At the top of a robot's moving barrel, a welded tube has to end in a true face that the shoulder bolts onto and can be taken off again. This part is that end. Angles are from the rear.

- Below: a steel tube, 376 mm outside and 356 inside, to which it is permanently joined.
- Above: a disc 402 mm across with a 269.7 mm spigot, 8 mm deep. It has twelve M12 threads on a 316 mm circle, the first at 15°, and a 10 mm pin hole on the same circle at 0°.
- The screws can only be reached from inside the tube.
- A fixed column, 344 mm outside and 320 inside, rises in the tube to 4 mm below this part.
- Loads: 2.0 kN m of tilt, 2.3 kN m of twist.
- 100 a year.

The face must be flat after welding, so the ring starts thick and is finished last. It is plasma-cut from S355 plate and welded to the tube. Then its top face, rim, bore and pin hole are machined.

It is 30 mm thick. The twelve M12 screws come up from inside, and the column's rim stops only 4 mm below them. Their heads are therefore sunk 13 mm. These recesses are cut before welding, while the underside is still open.

The recesses end 10 mm inside the tube's wall, which leaves room for the inner weld. The tilt pulls the worst screw with 2M/(nr) = 2 x 2.0 kN m / (12 x 0.158 m) = 2.1 kN, light for M12.

The 270 mm bore centres the disc above to within 0.15 mm, and a blind pin hole fixes its angle. The rim overhangs the tube by 13 mm, for the outer weld.

The part in build123d (millimetres):

```python
"""Barrel crown."""

import math
from dataclasses import dataclass
from build123d import *

UP = (0, 0, 1)
DOWN = (0, 0, -1)
CUT = Mode.SUBTRACT
LEAD_IN = 1  # chamfer on bores and spigots
EDGE_BREAK = 0.5
CLEARANCE = {3: 3.4, 4: 4.5, 5: 5.5, 6: 6.6, 8: 9, 10: 11, 12: 13.5, 16: 17.5, 20: 22}
COUNTERBORE = {5: 10, 6: 11, 8: 15, 10: 18, 12: 20, 16: 26}
DOWEL = (10, 24)
DOWEL_ROOM = 3


@dataclass
class Holes:
    """A row of like holes: their mouths, the way out of the metal, and their size."""
    at: list
    out: tuple
    d: float
    depth: float
    through: bool = True
    pitch: float = 0
    reamed: bool = False
    sink: tuple = (0, 0)

    def seats(self, lift=0):
        """Where the screws' heads bear, z along the screw."""
        return [Plane(Vector(p) + Vector(self.out) * (lift - self.sink[1]), z_dir=self.out).location for p in self.at]

    def threads(self):
        return [{"male": False, "d": self.d, "pitch": self.pitch, "from": list(p), "to": list(Vector(p) - Vector(self.out) * self.depth)} for p in self.at]


def clear(m, at, out, depth, sunk=0):
    return Holes(at, out, CLEARANCE[m], depth, sink=(COUNTERBORE[m], sunk) if sunk else (0, 0))


def reamed(d, at, out, depth, through=False):
    return Holes(at, out, d, depth, through, reamed=True)


def dowelled(dowel, at, out, through=0):
    """Reamed holes for dowels: blind, or through a wall of the given thickness."""
    return reamed(dowel[0], at, out, through or dowel[1] / 2 + DOWEL_ROOM, bool(through))


def polar(r, *angles):
    return [(r * math.cos(math.radians(a)), r * math.sin(math.radians(a))) for a in angles]


def ring(r, count, first=0):
    return polar(r, *(first + 360 * k / count for k in range(count)))


def on_z(z, spots):
    return [(x, y, z) for x, y in spots]


CROWN_D, CROWN_BORE, CROWN_T, CROWN_PCD = 402, 270, 30, 316
CROWN_SPOTS, CROWN_PIN = ring(CROWN_PCD / 2, 12, 15), polar(CROWN_PCD / 2, 0)
CROWN_HOLES, CROWN_PIN_HOLE = clear(12, on_z(0, CROWN_SPOTS), DOWN, CROWN_T, 13), dowelled(DOWEL, on_z(CROWN_T, CROWN_PIN), UP)


def rod(d, start, way, length, mode=Mode.ADD):
    with Locations(Plane(start, z_dir=way)):
        Cylinder(d / 2, length, align=(Align.CENTER, Align.CENTER, Align.MIN), mode=mode)


def disc(d, z0, z1, mode=Mode.ADD):
    rod(d, (0, 0, z0), UP, z1 - z0, mode)


def outline(points, plane=Plane.XY):
    """A closed outline; a point's third figure rounds that corner."""
    with BuildSketch(plane) as sketch:
        Polygon(*(p[:2] for p in points), align=None)
        for p in points:
            if len(p) > 2 and p[2]:
                fillet(sketch.vertices().sort_by_distance((*p[:2], 0))[0], p[2])
    return sketch.sketch


def turned(profile, mode=Mode.ADD, at=Plane.XY):
    """A body of revolution from (radius, height) points."""
    revolve(outline(profile, Plane(at.origin, x_dir=at.x_dir, z_dir=-at.y_dir)), Axis(at.origin, at.z_dir), mode=mode)


def seat(d, depth, mouth, out, lead=LEAD_IN):
    """A machined bore with its lead-in."""
    turned([(0, 0), (d / 2 + lead, 0), (d / 2, -lead), (d / 2, -depth), (0, -depth)], CUT, Plane(mouth, z_dir=out))


def drill(*rows):
    """Cuts rows of holes; a blind thread has its core hole three pitches deeper."""
    for row in rows:
        steps = [(row.d, row.depth), row.sink]
        if row.pitch and not row.through:
            steps.append((row.d - row.pitch, row.depth + 3 * row.pitch))
        with Locations(*(Plane(p, z_dir=row.out) for p in row.at)):
            for d, depth in steps:
                if d:
                    Cylinder(d / 2, depth, align=(Align.CENTER, Align.CENTER, Align.MAX), mode=CUT)


with BuildPart() as crown:
    disc(CROWN_D, 0, CROWN_T)
    chamfer(crown.edges().sort_by(Axis.Z)[0], EDGE_BREAK)
    seat(CROWN_BORE, CROWN_T, (0, 0, CROWN_T), UP)
    drill(CROWN_HOLES, CROWN_PIN_HOLE)

result = crown.part
```
